Please design the upper half of the cap that protects a quadcopter's 5.8 GHz video aerial. It is glued to a lower cup and must let radio through.

The datum is the seam plane on the aerial's axis. The cup's outside there has four lobes: corners at (±13.8, ±13.8) mm rounded to 6 mm, joined to waists 11 mm out on the axes, blended at 14 mm. A lip on the cup follows this outline 1.25 mm further in and stands 1.2 mm above the seam.

Inside, a flat brass element 16.5 mm across lies 3 mm above the seam, and the cable's core ends at 4 mm. Neither may be touched. The lid may rise 12 mm above the seam.

The cap is the craft's highest point, so it lands first when the craft flips. We need 1,000 a year.

The lid is a thin shell that radio must pass and that meets the ground in a flip. ABS does both, glues well and moulds easily.

Outside it follows the cup's lobed outline, so the seam is flush, and leans in by 2° to leave the mould. The wall is 1.1 mm. That puts its inner face 0.15 mm outside the cup's lip, room for glue, while the lip locates the lid.

The top stands about 7.8 mm above the seam at the lobes and sinks to 6.5 mm in a shallow dish in the middle. The lobes therefore touch down first, away from the cable's end. The inside follows the dish, so the wall stays even. Its lowest point is 5.4 mm above the seam, 1.4 mm clear of the core. The upper edges are rounded to 1.6 mm outside and 0.5 mm inside, which keeps the thickness through the curve.

The part in build123d (millimetres):

```python
"""Antenna lid."""

import math
from build123d import *

CAP_CORNER = 13.8
CAP_WAIST = 11
CAP_LOBE_R = 6
CAP_DENT_R = 14
CAP_H = 8
CAP_EDGE_R = 1.6
CAP_DRAFT = 2
CAP_WALL = 1.1
DISH_D = 12.5
DISH_RIM_D = 32
DISH_DEPTH = 2
HANGING = (Align.CENTER, Align.CENTER, Align.MAX)


def turned(x, y, angle):
    c, s = math.cos(math.radians(angle)), math.sin(math.radians(angle))
    return x * c - y * s, x * s + y * c


def outline(corners, plane=Plane.XY):
    """A face through corners (x, y, radius)."""
    area = sum(a[0] * b[1] - b[0] * a[1] for a, b in zip(corners, corners[1:] + corners[:1]))
    corners = corners if area > 0 else corners[::-1]
    with BuildSketch(plane) as sketch:
        with BuildLine():
            FilletPolyline(*[c[:2] for c in corners], radius=[c[2] for c in corners], close=True)
        make_face()
    return sketch.sketch


def cap_outline(inset):
    """The four-lobed outline at the seam, moved in by inset."""
    slant = math.atan2(CAP_CORNER - CAP_WAIST, CAP_CORNER)
    corner, waist = CAP_CORNER - inset / (math.cos(slant) - math.sin(slant)), CAP_WAIST - inset / math.cos(slant)
    return [(*turned(x, y, 90 * k), r) for k in range(4) for x, y, r in ((waist, 0, CAP_DENT_R + inset), (corner, corner, CAP_LOBE_R - inset))]


def cap_form(inset, z0, z1, edge_r=0):
    """A drafted lobed body from z0 to z1, its far edge rounded."""
    lean = abs(z1 - z0) * math.tan(math.radians(CAP_DRAFT))
    with BuildPart() as form:
        loft([outline(cap_outline(inset), Plane.XY.offset(z0)), outline(cap_outline(inset + lean), Plane.XY.offset(z1))], ruled=True)
        if edge_r:
            fillet(form.edges().group_by(Axis.Z)[-1 if z1 > z0 else 0], edge_r)
    return form.part


def lid_form(inset):
    """The lobed body under a shallow dish, so that the lobes stand highest."""
    top = CAP_H + 0.5 - inset
    with BuildPart() as form:
        add(cap_form(inset, 0, top))
        with Locations((0, 0, top)):
            Cone(DISH_D / 2, DISH_RIM_D / 2, DISH_DEPTH, align=HANGING, mode=Mode.SUBTRACT)
        fillet(form.edges().filter_by(lambda e: min(v.Z for v in e.vertices()) > top - DISH_DEPTH + 0.1 and e.geom_type != GeomType.LINE), CAP_EDGE_R - inset)
    return form.part


with BuildPart() as lid:
    add(lid_form(0))
    add(lid_form(CAP_WALL), mode=Mode.SUBTRACT)

result = lid.part
```
